- Needed: 20,000 screw caps a year for a centrifuge bottle. Each clamps a loose stopper onto the bottle's lip.
- Datum: the lip's face; heights up.
- Neck: 44 mm across, with a 46 x 3 buttress thread, one start, right hand, from -12.5 to -5 mm. The neck is plain above that and swells under pressure in the spin, so it needs support there.
- Shoulder: starts at -20.5 mm on the neck and falls outward at 27 degrees. It must not be touched.
- Stopper: 43.5 mm across, flat top at +3.6 mm. Its landing on the lip must be the only stop.
- Room: 62 mm across, up to +23 mm.
- Hand torque 2.5 N m, with wet gloves.
- Spun at about 16,000 x g; steamed at 121 °C, off the bottle. No contact with the sample.

Clamping calls for a stiff ceiling and thread, and the sample never gets here, so polypropylene with 30 % glass is free to use. It is injection moulded. The thread is too deep to strip from such a stiff material, so the core unscrews.

The ceiling is 2.4 mm thick. The skirt is 52 mm across and leaves about 3 mm of wall outside the thread. Twenty-four ribs, 1.5 mm proud, give the fingers a 55 mm grip, where 2.5 N m takes 2.5 / 0.0275 = 91 N. They also keep the cap from turning with the core.

The thread runs 1 mm higher than the neck's, and the rim ends 18 mm below the lip, more than 3 mm clear of the shoulder, so the stopper lands first. Above the thread a plain pocket surrounds the neck with about 0.3 mm a side and catches it as it swells. The mouth of the bore widens to 48 mm as a lead-in. Skirt and ribs have 0.5 degrees of draft.

CAD program (CadQuery, mm):

```python
"""Cap. z = 0 is the underside of the rim."""

from math import acos, cos, pi, radians, sin, tan
import cadquery as cq

PLAY = 0.25  # a side, between mouldings
DRAFT = 0.5
EDGE_R = 0.5
HEIGHT = 122
NECK_D = 44
THREAD_D = 46  # the cap's is larger by the play; both are drawn at one size
PITCH = 3
TURNS = 2.5
THREAD_TOP = HEIGHT - 5  # the lip stands on a plain wall, which the cap's pocket hoops
THREAD_FOOT = THREAD_TOP - TURNS * PITCH
THREAD_DEPTH = (THREAD_D - NECK_D) / 2
THREAD_SPARE = 1  # the cap's thread runs on past the neck's, so that the plug's landing ends the travel
FLANGE_T = 3.6
CAP_H = 24
CAP_TOP = 2.4
CAP_Z = HEIGHT + FLANGE_T + CAP_TOP - CAP_H
SKIRT_D = 52
RIM_D = 56
RIM_H = 2.3
RIM_SLOPE = 30
RIBS = 24
RIB_H = 1.5
RIB_CREST = 2.4
RIB_FLANK = 35
RIB_ROOT_R = 1
RIB_TOP_R = 2.5


def round_corners(sketch, *corners):
    """Rounds each corner, given as (x, y, radius)."""
    for x, y, radius in corners:
        sketch = sketch.vertices(cq.selectors.NearestToPointSelector((x, y, 0))).fillet(radius).reset()
    return sketch


def turned(points, *corners):
    """Revolves a profile of (radius, z) points about the z axis, with the given corners rounded."""
    profile = round_corners(cq.Sketch().polygon(points + points[:1]), *corners)
    return cq.Workplane("XZ").placeSketch(profile).revolve(360, (0, 0, 0), (0, 1, 0))


def at(centre, radius, angle):
    """The point of a circle at an angle in radians."""
    return centre[0] + radius * cos(angle), centre[1] + radius * sin(angle)


skirt, rim, lean = SKIRT_D / 2, RIM_D / 2, tan(radians(DRAFT))
thread, pocket = THREAD_D / 2, NECK_D / 2 + PLAY
foot, top, ceiling = THREAD_FOOT - CAP_Z, THREAD_TOP + THREAD_SPARE - CAP_Z, CAP_H - CAP_TOP

# Centres of the roundings at a rib's crest and root; flank is the direction a flank faces
flank = radians(90 - RIB_FLANK)
crest_c = (skirt + RIB_H - EDGE_R, RIB_CREST / 2 - EDGE_R * tan(flank / 2))
reach = (skirt + RIB_H) * cos(flank) + RIB_CREST / 2 * sin(flank) + RIB_ROOT_R
root_a = flank - acos(reach / (skirt + RIB_ROOT_R))
root_c = at((0, 0), skirt + RIB_ROOT_R, root_a)


def grip_sector(z):
    """Outline at height z of the skirt from the middle of one rib to the middle of the next."""
    inset, step = (z - RIM_H) * lean, 2 * pi / RIBS
    crest_r, root_r = EDGE_R - inset, RIB_ROOT_R + inset
    a = [
        (skirt + RIB_H - inset, 0),
        at(crest_c, crest_r, 0),
        at(crest_c, crest_r, flank / 2),
        at(crest_c, crest_r, flank),
        at(root_c, -root_r, flank),
        at(root_c, -root_r, (flank + root_a) / 2),
        at(root_c, -root_r, root_a),
    ]
    b = [(x * cos(step) + y * sin(step), x * sin(step) - y * cos(step)) for x, y in a]
    return (
        cq.Workplane("XY", origin=(0, 0, z))
        .lineTo(*a[0])
        .lineTo(*a[1])
        .threePointArc(a[2], a[3])
        .lineTo(*a[4])
        .threePointArc(a[5], a[6])
        .threePointArc(at((0, 0), skirt - inset, step / 2), b[6])
        .threePointArc(b[5], b[4])
        .lineTo(*b[3])
        .threePointArc(b[2], b[1])
        .lineTo(*b[0])
        .close()
        .val()
    )


# Skirt with its grip ribs
sector = cq.Solid.makeLoft([grip_sector(RIM_H), grip_sector(RIM_H + CAP_H)], True)
sectors = [sector.rotate(cq.Vector(0, 0, 0), cq.Vector(0, 0, 1), i * 360 / RIBS) for i in range(1, RIBS)]
cap = cq.Workplane(obj=sector.fuse(*sectors).clean())

# Rounded tops of the ribs
envelope = turned(
    [(0, 0), (rim, 0), (skirt + RIB_H, CAP_H), (0, CAP_H)],
    (rim, CAP_H, RIB_TOP_R),
)
cap = cap.intersect(envelope)

# Rim with its sloping ledge
ledge = turned(
    [(0, 0), (rim, 0), (rim - RIM_H * lean, RIM_H), (0, RIM_H + rim * tan(radians(RIM_SLOPE)))],
    (rim, RIM_H, EDGE_R),
)
cap = cap.union(ledge)

# Lead-in, thread, and the pocket that surrounds the flange and the top of the neck
bore = turned(
    [
        (0, 0),
        (thread + 2 * PLAY + EDGE_R, 0),
        (thread + 2 * PLAY, EDGE_R),
        (thread + PLAY, foot - PLAY),
        (thread, foot),
        (thread, top),
        (pocket + (ceiling - top) * lean, top + THREAD_DEPTH),
        (pocket, ceiling),
        (0, ceiling),
    ],
    (pocket, ceiling, EDGE_R),
)
cap = cap.cut(bore)

result = cap
```
